This is the fixed foot of a six-axis handling arm, 400 a year, used among oil and scale; sizes run from its foot face and the vertical turning axis. Below are eight M20 threads at (±300, ±240) and (±240, ±300); at height 215 sits a reducer with a Ø430 pilot reaching 70 down and sixteen M16 on Ø466; at 128 stands a cable pipe with a Ø140 flange and four M6 on Ø122; at x = 470 a 500 × 176 connector panel is centred 104 up, and at y = ±322 two 300 × 120 covers are centred 106 up. A Ø50 pin, pressed 50 deep at x = 428 into a face at 215, carries a stop dog 52 wide and 38 thick that must be caught at ±27° with 300 kN on one side, while the arm brings 15 kN·m of overturning and 12 kN·m of torque.

The stop decides the material: 300 kN arrives as a blow, so the base is ductile iron, which yields before it cracks. Sand casting gives the cored ways for the cables in one piece.

- A floor from 112 to 140 mm up parts the reducer's grease above from the cables below. The pipe's flange is let into it.
- A tunnel leads from the connector box to the axis under this floor, and the two side openings let hands in.
- The foot is 690 mm square and 36 mm thick under the screw heads, with a spot face at each.
- Two lugs rise 38 mm beside the dog. Their noses slope back, so that an overloaded dog bends round them. A web under the pin's face ties both lugs to the pin's boss and to the rim.
- Foot, reducer seat, pipe seat and pin bore are milled; the seat has a lead-in for the reducer's O-ring.

The model, in CadQuery:

```python
"""Base."""

import math
import cadquery as cq

STOCK = 3
SEAT_PLAY = 0.01
LEAD_IN = 0.8
GROOVE_DEEP = 2.4
GROOVE_W = 4


def facing(normal, across):
    """Gives the work plane through a point that looks along the normal."""
    return lambda x=0, y=0, z=0: cq.Plane((x, y, z), across, normal)


LEFT = facing((1, 0, 0), (0, 1, 0))
FRONT, BACK = facing((0, -1, 0), (1, 0, 0)), facing((0, 1, 0), (-1, 0, 0))
UP, DOWN = facing((0, 0, 1), (1, 0, 0)), facing((0, 0, -1), (1, 0, 0))


def polar(radius, angle):
    return radius * math.cos(math.radians(angle)), radius * math.sin(math.radians(angle))


def ring(d, count):
    """Spots on a bolt circle; they straddle the x axis."""
    return tuple(polar(d / 2, 180 / count + 360 * k / count) for k in range(count))


def grid(xs, ys):
    return tuple((x, y) for x in xs for y in ys)


def both(size):
    return -size, size


def oblong(x0, x1, y0, y1, radius):
    return (x0, y0, radius), (x1, y0, radius), (x1, y1, radius), (x0, y1, radius)


def octagon(width, corner, radius):
    a, b = width / 2, width / 2 - corner
    return tuple((x, y, radius) for x, y in ((a, b), (b, a), (-b, a), (-a, b), (-a, -b), (-b, -a), (b, -a), (a, -b)))


PILOT = 430
CASE_SPOTS = ring(466, 16)
FOOT_W, FOOT_T, BASE_H, BASE_FLOOR = 690, 36, 215, (112, 140)
BOX_X, BOX_W, BOX_H = (350, 470), 540, 204
PANEL_Z = 104
SIDE_Y, SIDE_W, SIDE_H, SIDE_Z = 322, 300, 120, 106
FOOT_SPOTS = grid(both(300), both(240)) + grid(both(240), both(300))
PANEL_SPOTS, SIDE_SPOTS = grid((-238, -80, 80, 238), both(78)), grid(both(136), both(48))
PIPE_Z, PIPE_FLANGE_D, PIPE_SPOTS, PIPE_RING = 128, 140, ring(122, 4), 100
PANEL_FACE = LEFT(BOX_X[1], 0, PANEL_Z)
SIDE_FACES = FRONT(0, -SIDE_Y, SIDE_Z), BACK(0, SIDE_Y, SIDE_Z)
DRAIN_FACE = FRONT(0, -272, 186)
EARTH_FACE = DOWN(205, 95, 66)  # in a spot face that is masked from the paint
STOP_PIN_D = 50
STOP_PIN_DEEP = 50
DOG_X = 428
DOG_W = 52
DOG_T = 38.1
DOG_EYE = 40
DOG_SWING = 27
DOG_LUG = (-40, DOG_W / 2, 4), (-62, DOG_W / 2, 6), (-104, 72, 20), (-104, 112, 12), (-14, 112, 12), (-14, 50, 6)  # in the axes of the dog that lies on it
PIN_FACE = UP(DOG_X, 0, BASE_H)
BOX_PADS = FRONT(410, -BOX_W / 2 - 6, 124), BACK(410, BOX_W / 2 + 6, 124)
CLAMP_ROOM = 42
CLAMP_SPOTS = grid(both(CLAMP_ROOM / 2 + 17), (0,))
CLAMP_FACE = cq.Plane((215, 0, 70), (0, 1, 0), (0, 0, -1))


def outline(sketch, points):
    """Draws a closed outline from corners (x, y) or (x, y, radius)."""
    corners, ends = [cq.Vector(*p[:2]) for p in points], []
    for k, (point, corner) in enumerate(zip(points, corners)):
        if len(point) < 3:
            ends.append((corner,))
            continue
        a, b = (corners[k - 1] - corner).normalized(), (corners[(k + 1) % len(corners)] - corner).normalized()
        half, radius = math.acos(a.dot(b)) / 2, point[2]
        ends.append((
            corner + a * (radius / math.tan(half)),
            corner + (a + b).normalized() * (radius / math.sin(half) - radius),
            corner + b * (radius / math.tan(half)),
        ))
    sketch = sketch.moveTo(ends[-1][-1].x, ends[-1][-1].y)
    for start, *arc in ends:
        sketch = sketch.lineTo(start.x, start.y)
        if arc:
            sketch = sketch.threePointArc(*arc)
    return sketch.close()


def spin(plane, profile):
    """Revolves corners (radius, height) about the plane's normal."""
    section = cq.Workplane(cq.Plane(plane.origin, plane.xDir, plane.yDir * -1))
    return outline(section, profile).revolve(360, (0, 0), (0, 1))


def pad(plane, points, start, end, edge=0):
    """Extrudes an outline between two heights over the plane, with its edges rounded."""
    slab = outline(cq.Workplane(plane).workplane(offset=start), points).extrude(end - start)
    if edge:
        slab = slab.faces(cq.selectors.ParallelDirSelector(plane.zDir)).edges().fillet(edge)
    return slab


def rounds(plane, d, start, end, spots=((0, 0),)):
    """Extrudes circles between two heights over the plane."""
    return cq.Workplane(plane).workplane(offset=start).pushPoints(spots).circle(d / 2).extrude(end - start)


def seat(face, d, depth=0, spots=((0, 0),)):
    """A round machined face."""
    return rounds(face, d, -depth, STOCK + 1, spots)


def bore(face, d, depth):
    """A bore with its lead-in."""
    r = d / 2
    return spin(face, ((0, -depth), (r, -depth), (r, -LEAD_IN), (r + LEAD_IN, 0), (0, 0)))


def holes(face, spots, d, depth):
    """A pattern of holes that are drilled, tapped or reamed."""
    return rounds(face, d, -depth, 1, spots)


def base_casting():
    low, high = BASE_FLOOR
    pilot = PILOT / 2
    base = (
        pad(UP(), octagon(FOOT_W, 16, 12), -STOCK, FOOT_T + 2, 2)
        .union(spin(UP(), ((0, 20), (336, 20), (336, 41), (306, 44, 24), (262, 160, 90), (256, BASE_H + STOCK), (0, BASE_H + STOCK))))
        .union(pad(LEFT(), oblong(*both(BOX_W / 2), 1, BOX_H, 14), *BOX_X, 6))  # connector box
        .union(pad(LEFT(), oblong(-150, 150, 4, 186, 24), 180, BOX_X[0] + 20))  # cable tunnel
    )
    for face in SIDE_FACES:
        base = base.union(pad(face, oblong(*both(SIDE_W / 2 + 6), -80, SIDE_H / 2 + 6, 16), -150, 0, 4))
    base = base.union(rounds(DRAIN_FACE, 30, -30, 0))
    # ties the stop's lugs to its pin and to the rim
    base = base.union(pad(PIN_FACE, ((-190, -120), (-60, -165, 30), (38, -165, 16), (38, 165, 16), (-60, 165, 30), (-190, 120)), -40, -4, 3))
    for side in both(1):
        lug = pad(PIN_FACE, [(x, side * y, r) for x, y, r in DOG_LUG], -30, DOG_T, 3)
        base = base.union(lug.rotate((DOG_X, 0, 0), (DOG_X, 0, 1), -side * DOG_SWING))
    for face in BOX_PADS:
        base = base.union(pad(face, oblong(-36, 36, -58, 58, 10), -10, 0, 3))

    # The open underside, the grease room and the cable ways
    base = (
        base.cut(spin(UP(), ((0, -10), (292, -10), (288, 42, 20), (260, low, 14), (0, low))))
        .cut(spin(UP(), (
            (0, low - 5), (52, low - 5), (48, low + 6), (48, high), (pilot + 3, high, 4), (pilot + 3, BASE_H - 24),
            (pilot - STOCK, BASE_H - 18), (pilot - STOCK, BASE_H + 10), (0, BASE_H + 10),
        )))
        .cut(pad(LEFT(), oblong(-132, 132, 14, 104, 16), 200, BOX_X[0] + 30))
        .cut(pad(LEFT(), oblong(-130, 130, 36, 168, 16), 282, BOX_X[0] + 40, 8))
        .cut(pad(PANEL_FACE, oblong(-226, 226, -66, 66, 14), -104, 20, 8))
    )
    for face in SIDE_FACES:
        base = base.cut(pad(face, oblong(-120, 120, -52, 4, 14), -90, 10))

    return (
        base.union(spin(PIN_FACE, ((0, -STOP_PIN_DEEP - 10), (DOG_EYE - 2, -STOP_PIN_DEEP - 10, 6), (DOG_EYE - 2, STOCK), (0, STOCK))))
        .cut(rounds(PIN_FACE, STOP_PIN_D - 2 * STOCK, STOCK - STOP_PIN_DEEP, 2 * STOCK))
        .union(rounds(EARTH_FACE, 30, EARTH_FACE.origin.z - low - 10, STOCK))
        .union(pad(CLAMP_FACE, oblong(-50, 50, -18, 18, 6), CLAMP_FACE.origin.z - low - 10, 0, 2))
    )


casting = base_casting()

piece = (
    casting.cut(pad(DOWN(60), oblong(*both(450), *both(380), 10), 0, STOCK + 1))
    .cut(seat(UP(z=BASE_H), 540))
    .cut(seat(PIN_FACE, 2 * DOG_EYE + 4))
    .cut(bore(PIN_FACE, STOP_PIN_D, STOP_PIN_DEEP))
    .cut(bore(UP(z=BASE_H), PILOT + SEAT_PLAY, 22))
    .cut(bore(UP(z=BASE_FLOOR[1]), PIPE_FLANGE_D, BASE_FLOOR[1] - PIPE_Z))
    .cut(seat(UP(z=PIPE_Z), PIPE_RING + 2 * GROOVE_W, GROOVE_DEEP))
    .cut(seat(UP(z=FOOT_T), 42, spots=FOOT_SPOTS))
    .cut(holes(UP(z=FOOT_T), FOOT_SPOTS, 22, FOOT_T))
    .cut(holes(UP(z=BASE_H), CASE_SPOTS, 16, 36))
    .cut(holes(UP(z=FOOT_T + 2), grid(both(306), both(306)), 16, FOOT_T + 2))  # for the jig and the erector's pins
    .cut(holes(UP(z=PIPE_Z), PIPE_SPOTS, 6, 12))
    .cut(holes(UP(z=BASE_H), CASE_SPOTS[1::4], 9, BASE_H - BASE_FLOOR[0]))  # to hold it on the mill, outside the seals
    .cut(seat(EARTH_FACE, 36))
    .cut(holes(EARTH_FACE, ((0, 0),), 6, 16))
    .cut(holes(PANEL_FACE, PANEL_SPOTS, 6, 16))
    .cut(holes(DRAIN_FACE, ((0, 0),), 10, 58))
    .cut(holes(CLAMP_FACE, CLAMP_SPOTS, 6, 15))
)
for face in SIDE_FACES:
    piece = piece.cut(holes(face, SIDE_SPOTS, 6, 16))
for face in BOX_PADS:
    piece = piece.cut(holes(face, grid(both(18), both(40)), 10, 16))

# Each joint has one in the rim of both its links. A gauge with two pins enters the pair only at the joint's zero.
piece = piece.cut(holes(BACK(0, 258, 200), ((0, 0),), 4, 8))

result = piece
```
